- Outer shell of the right front pedestal of a glue dispenser's cabinet. It hides a frame leg and houses a panel of controls beside the operator's knees.
- Datum: lower front corner on the knee side; x to the right, y to the rear, z up.
- The cabinet's side face is at x = 285, and an apron begins above at z = 585.
- The frame leg's front and outer faces lie 1.5 mm inside the cabinet's faces.
- Knee side: a sheet wall, 1.5 mm thick, meets the shell with its front at y = 315.
- Right side: a removable panel begins at y = 51.
- Controls sit in a pan behind an opening of 135 × 352 mm, centred at x = 145, z = 359.
- Load: knocks from knees and shoes. No sharp edge toward the legs.
- 120 a year, painted with the frame.

Three faces show: the knee side, the front and a short return round the outer corner. Folding them from one 1.5 mm DC01 sheet puts a round bend, not a cut edge, at both front corners, where knees and shoes strike. It is laser cut, folded twice and welded to the frame.

Two cut edges still face the legs: the lower edge, which hangs 95 mm above the ground, and the rim of the opening. Left as the laser cuts them, both would be square and sharp, which the brief forbids. So the blank is deburred, and these edges are rounded to at least 0.3 mm, before it is folded: the rim on the outer face, and the lower edge on both faces, since a shoe can reach under it.

The 1.5 mm thickness also fills the space between the leg and the cabinet's faces, so the sheet lies directly on the leg.

The knee side runs back 316.5 mm, level with the rear of the knee wall, and gives that wall a full edge to weld to. The outer return is 50 mm, which leaves a 1 mm seam before the removable panel. The height is the full 585 mm up to the apron.

The opening for the controls is cut to 135 × 352 mm with 1 mm corner radii, in the flat blank before folding.

The model, in CadQuery:

```python
"""Right pedestal."""

import cadquery as cq

HALF_W = 1000
SKIRT = 95
APRON_Z = 680
KNEE_X = 715
KNEE_Y = -335
HALF_D = 650
SHEET = 1.5
RETURN = 50
WINDOW_X = 860
WINDOW_Z = 454
WINDOW_W = 135
WINDOW_H = 352
EDGE_R = 0.3  # at least, on the cut edges that face the legs; rounded in the flat blank

w = HALF_W - KNEE_X
d = HALF_D + KNEE_Y + SHEET

# The folded sheet, with the inner and then the outer radii of its two folds
p = (
    cq.Workplane("XY")
    .polyline([
        (0, d), (0, 0), (w, 0), (w, RETURN),
        (w - SHEET, RETURN), (w - SHEET, SHEET), (SHEET, SHEET), (SHEET, d),
    ])
    .close()
    .extrude(APRON_Z - SKIRT)
    .edges("|Z").edges(">>Y[1]").fillet(SHEET)
    .edges("|Z").edges("<Y").fillet(2 * SHEET)
)

window = (
    cq.Workplane("XY")
    .box(WINDOW_W, SHEET, WINDOW_H, centered=(True, False, True))
    .edges("|Y").fillet(1)
    .translate((WINDOW_X - KNEE_X, 0, WINDOW_Z - SKIRT))
)
p = p.cut(window)

# The lower edge on both faces of the sheet, without its two short ends, and the opening's rim in front
lower = p.faces("<Z").edges().filter(lambda e: e.Length() > 1.2 * SHEET).vals()
rim = p.faces("<Y").val().innerWires()[0].Edges()
result = p.newObject([*lower, *rim]).fillet(EDGE_R)
```
